A tool carrier is kept upright by two links that pivot well behind it. This part joins the carrier to those pivots.

Datum is the line of the carrier's own pivots, seen from the side. The carrier's flank, 75 mm high, runs from 22.5 to 6.5 mm in front of it. It has M4 threads 15 mm in front at ±24 mm height and 16.7 mm in front at mid height, and 4 mm dowels 16 mm in front at ±32 mm.

The rear pivots stand 91 mm behind the datum at ±12.5 mm height, on studs with a 12 mm round foot and an M5 thread. Each link loads its stud with about 0.8 kN in the plate's plane, 11.5 mm off the plate's face.

At full retraction, with the end buffers pressed in, the frame is 100.5 mm behind the datum. Outside the carrier's flank there is 4 mm of width, up to the line of the frame's side. The part moves at 40 m/s², so mass counts. 300 a year.

With 4 mm of width to use, a flat 4 mm plate is what fits, and every screw head must be countersunk. It is cut from 7075-T6 sheet by water jet, as a laser can leave fine cracks in this alloy's edges; dowel holes and stud seats are then milled in one set-up, because they set the links' geometry.

The outline tapers from 75 mm at the carrier to 42 mm at the tail, which ends 99.5 mm behind the datum, 1 mm clear of the frame. A tapered window saves mass and leaves a rail of about 16 mm above and below.

The studs stand in seats 12.02 mm wide and 0.8 mm deep, which take their side force; M5 screws from outside only clamp.

The links pull off centre. If one rail takes one stud's whole moment, 0.8 kN × 13.5 mm = 10.8 Nm, it sees about 250 MPa, and the pull itself, 0.8 kN over 16 × 4 mm, adds 12 MPa. Together that is about 262 MPa. 6061-T6 sheet usually yields at some 275 MPa, but is guaranteed only 240 MPa, about a tenth too little. Hence 7075-T6, which yields at 460 MPa or more, 1.7 times what the rail sees. The plate weighs 59 g in it, 2 g more than in 6061-T6. A load test must confirm it.

CAD program (build123d, mm):

```python
"""Side plate."""

from collections import namedtuple
from build123d import *

X = Vector(1, 0, 0)
Y = Vector(0, 1, 0)
BOTH = (1, -1)
UP = (Align.CENTER, Align.CENTER, Align.MIN)
PITCH = {2.5: 0.45, 3: 0.5, 4: 0.7, 5: 0.8, 6: 1, 12: 1, 16: 1, 20: 1.5}  # fine from M12 on
LEAD_IN, DRILL_POINT, PRESS = 0.3, 0.3, 0.02
TAP_ROOM, REAM_ROOM = 2.5, 1  # drilled past a thread, in pitches, and past a reamed seat
Holes = namedtuple("Holes", "kind d depth into mouths blind", defaults=[False])
LINK_SPACING = 91
PIVOT_HALF = 12.5
CARRIER_W = 53
CARRIER_H = 75
FACE_Y = -22.5
PLATE_T, PLATE_END_R = 4, 8.5  # 7075-T6 sheet: at this thickness 6061-T6 is too weak for the links' pull
PLATE_WINDOW, PLATE_WINDOW_R = [(12, 17), (82, 6.5)], 6  # from the pivots, half height
PILOT_D, PILOT_L = 12, 0.8
PLATE_THREADS = Holes("tapped", 4, 9.2, X, [(-CARRIER_W / 2, FACE_Y + y, z) for y, z in ((7.5, 24), (5.8, 0), (7.5, -24))], True)
CARRIER_DOWELS = Holes("reamed", 4 - PRESS, 6.5, X, [(-CARRIER_W / 2, FACE_Y + 6.5, k * 32) for k in BOTH], True)
PLATE_X = -CARRIER_W / 2 - PLATE_T
PLATE_HOLES = Holes("drilled", 4.5, PLATE_T, X, [(PLATE_X, y, z) for _, y, z in PLATE_THREADS.mouths])
PLATE_SINKS = Holes("sunk", 8.96, 0, X, PLATE_HOLES.mouths)
PLATE_DOWELS = Holes("reamed", 4.02, PLATE_T, -X, CARRIER_DOWELS.mouths)
PLATE_PIVOTS = Holes("drilled", 5.5, PLATE_T, X, [(PLATE_X, LINK_SPACING, k * PIVOT_HALF) for k in BOTH])
PILOT_SEATS = Holes("flat", PILOT_D + 0.02, PILOT_L, -X, [(PLATE_X + PLATE_T, y, z) for _, y, z in PLATE_PIVOTS.mouths])
PIVOT_SINKS = Holes("sunk", 11.2, 0, X, PLATE_PIVOTS.mouths)


def facing(point, way):
    """A place whose z points that way."""
    return Plane(point, x_dir=Y if abs(way.X) > 0.5 else X, z_dir=way).location


def side_plane(x):
    return Plane.YZ.offset(x)


def pilot(holes):
    """Diameter and depth of the drill that goes before tap or reamer."""
    if holes.kind == "tapped":
        return holes.d - PITCH[holes.d], holes.depth + TAP_ROOM * PITCH[holes.d]
    return round(holes.d - 0.2, 1), holes.depth + REAM_ROOM


def drill(*patterns):
    """Cuts patterns of holes into the open part."""
    for holes in patterns:
        radius = holes.d / 2
        with Locations(*[facing(mouth, holes.into) for mouth in holes.mouths]):
            if holes.kind == "sunk":
                Cone(radius, 0, radius, align=UP, mode=Mode.SUBTRACT)
            else:
                Cylinder(radius, holes.depth, align=UP, mode=Mode.SUBTRACT)
            if holes.kind == "reamed":
                Cone(radius + LEAD_IN, radius - LEAD_IN, 2 * LEAD_IN, align=UP, mode=Mode.SUBTRACT)
            if holes.blind:
                d, depth = pilot(holes)
                Cylinder(d / 2, depth, align=UP, mode=Mode.SUBTRACT)
                with Locations((0, 0, depth)):
                    Cone(d / 2, 0, DRILL_POINT * d, align=UP, mode=Mode.SUBTRACT)


tail, half = LINK_SPACING + PLATE_END_R, PIVOT_HALF + PLATE_END_R
with BuildPart() as plate:
    with BuildSketch(side_plane(PLATE_X)) as outline:
        Polygon((FACE_Y, -CARRIER_H / 2), (tail, -half), (tail, half), (FACE_Y, CARRIER_H / 2), align=None)
        fillet(outline.vertices().group_by(Axis.X)[-1], PLATE_END_R)
    extrude(amount=PLATE_T)
    with BuildSketch(side_plane(PLATE_X)) as window:
        Polygon(*[(y, -z) for y, z in PLATE_WINDOW], *PLATE_WINDOW[::-1], align=None)
        fillet(window.vertices(), PLATE_WINDOW_R)
    extrude(amount=PLATE_T, mode=Mode.SUBTRACT)
    drill(PLATE_HOLES, PLATE_SINKS, PLATE_DOWELS, PLATE_PIVOTS, PIVOT_SINKS, PILOT_SEATS)

result = plate.part
```
